- Leads supply and bus wires through the middle of a robot joint, and carries the ring that reports the output's angle.
- It turns with the output flange, whose outer face is the datum, z = 0. The flange has a recess 16 mm across and 1.5 mm deep, then an 11 mm bore to z = 7.2.
- A hollow motor shaft, bore 12 mm, surrounds it from z = 8.5 to 88.6 and turns at up to 3,030 rpm.
- The encoder ring, bore 10 mm, sits at z = 89.4 to 92.6 and is held by one M2 set screw at 0.03 N m.
- A plastic journal of 10.05 mm bore, from z = 100.1 to 102.1, supports the far end.
- At z = 0 a plastic liner, 9.04 mm across and 5 mm long, is pressed in to guard the wires.
- The wires twist one turn each way and need a passage of at least 8 mm.
- 4,000 a year.

Between the wires and the spinning shaft there is little room, so this is a thin tube turned from 6061-T6, 101.7 mm long.

Its main outside is 10.97 mm. That fits the flange's bore with 0.03 mm for adhesive and clears the shaft by 0.5 mm all round. A 15 mm collar, 1.5 mm thick, sets its depth in the flange's recess.

At z = 89.4 it steps down to 9.97 mm. The step stops the encoder ring, and the same diameter runs in the plastic journal with 0.08 mm of play.

The bore is 8.5 mm, opened to 9 mm for the liner, with a chamfer at each end. That leaves 0.73 mm of wall under the set screw, which is the weak spot: the screw may dent it, hence the low torque.

The model, in FreeCAD:

```python
"""Large cable tube. The flange's outer face, z = 0 in the brief, lies at z = -10 here."""

import FreeCAD as App
import Part
from FreeCAD import Vector

GAP = 1  # between a socket's end and the next barrel
FIT = 0.015
WEB = 5
TUBE_R, TUBE_BORE_R, TUBE_SEAT_R, TUBE_COLLAR_R, TUBE_COLLAR_T = 5.5, 4.25, 5, 7.5, 1.5
LINER_R = 4.5
LINER_L = 5
Z_SPLINE = 4
HAT_T = 2
WASHER_T = 0.8
LINING_T = 0.5
CLUTCH_FITTED = 1.6
SPRING_SEAT_H = 1.1
STAR_T = 1.5
PLATE_T = 6
STANDOFF = 9
BUSH_JOURNAL_TOP = 7.5

recess = 9  # depth of a socket, and length of the seat of its flat ring
spline_w = 6.5
roller_w = 18
stack = 16
overhang = 4.5

# z runs from the barrel's output end to the cap
z_face = -GAP - recess
z_roller = Z_SPLINE + spline_w
z_hat = z_roller + roller_w
z_seat = z_hat + HAT_T
z_web = z_seat + WEB
z_stack = z_web + 1 + overhang
z_leads = z_stack + stack + overhang
z_star = z_leads + 2.6
z_washer = z_star + STAR_T + LINING_T
z_spring = z_washer + WASHER_T
z_hub = z_spring + CLUTCH_FITTED
z_plate = z_hub + SPRING_SEAT_H
z_deck = z_plate + PLATE_T
z_ring = z_deck + 3.8
z_board = z_deck + STANDOFF


def turned(points):
    outline = [Vector(x, 0, z) for x, z in points]
    face = Part.Face(Part.makePolygon(outline + outline[:1]))
    return face.revolve(Vector(0, 0, 0), Vector(0, 0, 1), 360)


def cable_tube_lines():
    r, seat, end = TUBE_R - FIT, TUBE_SEAT_R - FIT, z_board + BUSH_JOURNAL_TOP - 0.4
    outside = [(seat - 0.2, end), (seat, end - 0.2), (seat, z_ring), (r, z_ring), (r, z_face + TUBE_COLLAR_T), (TUBE_COLLAR_R, z_face + TUBE_COLLAR_T), (TUBE_COLLAR_R, z_face)]
    bore = [(LINER_R + 0.3, z_face), (LINER_R, z_face + 0.5), (LINER_R, z_face + LINER_L + 0.3), (TUBE_BORE_R, z_face + LINER_L + 1), (TUBE_BORE_R, end - 0.5), (TUBE_BORE_R + 0.3, end)]
    return outside, bore


outside, bore = cable_tube_lines()
tube = turned(outside + bore)

result = tube
Part.show(result)
```
